The job is the stator core of a small three-phase motor: 120 W, four poles, 50 Hz.

- It is shrunk into an aluminium frame with a 90 mm bore. A 3 mm pin in the frame reaches in to 43.4 mm from the axis and must stop the core from turning; the core slides in past it.
- The rotor is 54.4 mm across and needs an air gap of 0.25 to 0.35 mm.
- Each phase has 976 turns of 0.3 mm wire at 230 V, drawn in from the bore, with paper insulation at the slot walls.
- Core length may be up to 65 mm, to leave room for the coil ends.

The winding may reach 155 °C. Rated torque is 0.83 Nm. Volume is 20,000 a year.

Alternating flux calls for thin sheets, and at 20,000 a year a stamping die pays: 0.5 mm M400-50A, interlocked in the die.

Twenty-four slots give two per pole and phase. Flux per pole is 230 / (4.44 x 50 x 976 x 0.966) = 1.1 mWb. Half of that passes through a yoke 6.7 mm deep, so a 55 mm stack runs at 1.5 T. At 45 mm it would need 1.8 T, where the magnetising current climbs steeply.

The teeth are parallel, 3.6 mm wide, so none of their length is a bottleneck. Slot floors are round, which suits folded paper, and the slots open to the bore through 2 mm gaps for the wire.

The bore is 55 mm, for a 0.3 mm air gap. The outside is 90.09 mm for the shrink fit. A groove 3.2 mm wide takes the pin; it lies behind a tooth, where the yoke is deepest. At 1.6 mm deep, its floor would be 43.4 mm from the axis, just where the pin ends: there would be no play, and a pin set slightly long would foul the core. So the groove is 2 mm deep, which puts its floor at 43 mm and gives 0.4 mm of play. That leaves 5.5 mm of yoke between the groove and the nearest slots, at 1.8 T, but only for a few millimetres at this one tooth.

The model, in build123d:

```python
"""Stator stack."""

from math import cos, pi, sin, tan
from build123d import *

STACK = 55
STATOR_D = 90
STATOR_BORE = 55
SLOTS = 24
SLOT_IN = 28.5
SLOT_CENTRE = 35.5
TOOTH = 3.6
SLOT_R = SLOT_CENTRE * sin(pi / SLOTS) - TOOTH / 2
STATOR_GROOVE = (2, 3.2)  # depth, 0.4 clear of the pin's end, and width


def slot_outline(inset, start):
    """A stator slot between parallel teeth, less inset at its sides and floor, from radius start outward."""
    half = lambda r: r * tan(pi / SLOTS) - (TOOTH / 2 + inset) / cos(pi / SLOTS)
    end = SLOT_CENTRE - (SLOT_R - inset) * sin(pi / SLOTS)
    with BuildSketch() as slot:
        with BuildLine():
            Polyline((end, half(end)), (start, half(start)), (start, -half(start)), (end, -half(end)))
            ThreePointArc((end, -half(end)), (SLOT_CENTRE + SLOT_R - inset, 0), (end, half(end)))
        make_face()
    return slot.sketch


slot, (depth, width) = slot_outline(0, SLOT_IN), STATOR_GROOVE
with BuildPart() as stator:
    with BuildSketch():
        Circle(STATOR_D / 2 + 0.045)  # shrink fit
        Circle(STATOR_BORE / 2, mode=Mode.SUBTRACT)
        with PolarLocations(0, SLOTS):
            add(slot, mode=Mode.SUBTRACT)
        with PolarLocations(SLOT_IN, SLOTS):
            Rectangle(4, 2, mode=Mode.SUBTRACT)
        with PolarLocations(STATOR_D / 2, 1, 90 - 180 / SLOTS):  # behind a tooth, where the yoke is deepest
            Rectangle(2 * depth, width, mode=Mode.SUBTRACT)
    extrude(amount=STACK / 2, both=True)

result = stator.part
```
